- Closes the inner end of a round motor housing on a small tracked robot. Each robot has a left and a right housing, mirror images of each other; 100,000 caps a year.
- Datum: the motor's axis and the housing's mouth; depths run inward, in mm.
- Bore: Ø22.4. Two ribs for the cap to bear on lie 1.8 deep.
- Screw bosses: 8.8 above and below the axis, faces 3.3 deep, for 2 mm thread-forming screws with heads 3.8 across and 1.7 high.
- The motor's tags begin 3.5 deep, 4 to either side of the axis.
- A camera ball of radius 43 turns close by. Its centre lies 35 behind the axis and 40 above it.
- The housing has a flat ledge 9.8 from the axis, at 49 degrees below level at the back.
- No load but handling. The face shows from below, so screw heads may not stand out.

The ball decides the outline. Its centre is √(35² + 40²) = 53.2 mm from the axis, so its surface comes within 10.2 mm, at 49 degrees above level. A full disc would foul it. I cut a flat 9.7 mm from the axis there, which leaves about 0.5 mm.

A second flat, 49 degrees below level, meets the housing's ledge. It also makes the cap symmetrical: turned over end for end, the same piece fits the mirrored housing, and one mould serves both.

The cap is an ABS disc, 22.1 mm across and 1.5 mm thick. The screws sit in recesses that hide their heads, with 1.2 mm of floor under them. A round recess would leave a 0.1 mm sliver at the rim, so each recess runs out through the edge.

CAD program (CadQuery, mm):

```python
"""Drum cap, as it lies in the left motor housing: x runs inward along the motor's axis, with the housing's mouth at x = 3.5; y points to the robot's back and z up."""

import cadquery as cq

CLEAR = 2.3
SINK = 4.3
CUP = 6.7  # outside of a counterbore
DRUM_BORE = 11.2
DRUM_SCREW_R, DRUM_SCREW_X, DRUM_CAP_X = 8.8, 5.5, (3.8, 5.3)
DRUM_FLAT, DRUM_FLAT_ANGLE = 9.7, 49  # the cap's flats, from the axle and from level; the upper one lets the camera ball by
BOTH = (1, -1)


def make_drum_cap():
    (x0, x1), d = DRUM_CAP_X, 2 * DRUM_BORE - 0.3
    screws = [(0, way * DRUM_SCREW_R) for way in BOTH]
    base = cq.Workplane("YZ", origin=(x0, 0, 0))

    cap = base.circle(d / 2).extrude(x1 - x0)
    cups = (
        cq.Workplane("YZ", origin=(x1, 0, 0))
        .pushPoints(screws)
        .circle(CUP / 2)
        .extrude(DRUM_SCREW_X + 1.2 - x1, taper=3)
    )
    cap = cap.union(cups)
    cap = cap.intersect(base.circle(d / 2).extrude(4, taper=1))

    for way in BOTH:  # two flats, so that one cap serves both sides
        flat = (
            cq.Workplane("YZ", origin=(x0, 0, 0))
            .transformed(rotate=(0, 0, way * DRUM_FLAT_ANGLE))
            .center(DRUM_FLAT + 2, 0)
            .rect(4, 16)
            .extrude(4, taper=-1)
        )
        cap = cap.cut(flat)

    slots = (
        base.pushPoints([(0, DRUM_SCREW_R + 2), (0, -DRUM_SCREW_R - 2)])
        .slot2D(4 + SINK, SINK, 90)
        .extrude(DRUM_SCREW_X - x0)
    )
    holes = base.pushPoints(screws).circle(CLEAR / 2).extrude(4)
    return cap.cut(slots).cut(holes)


result = make_drum_cap()
```
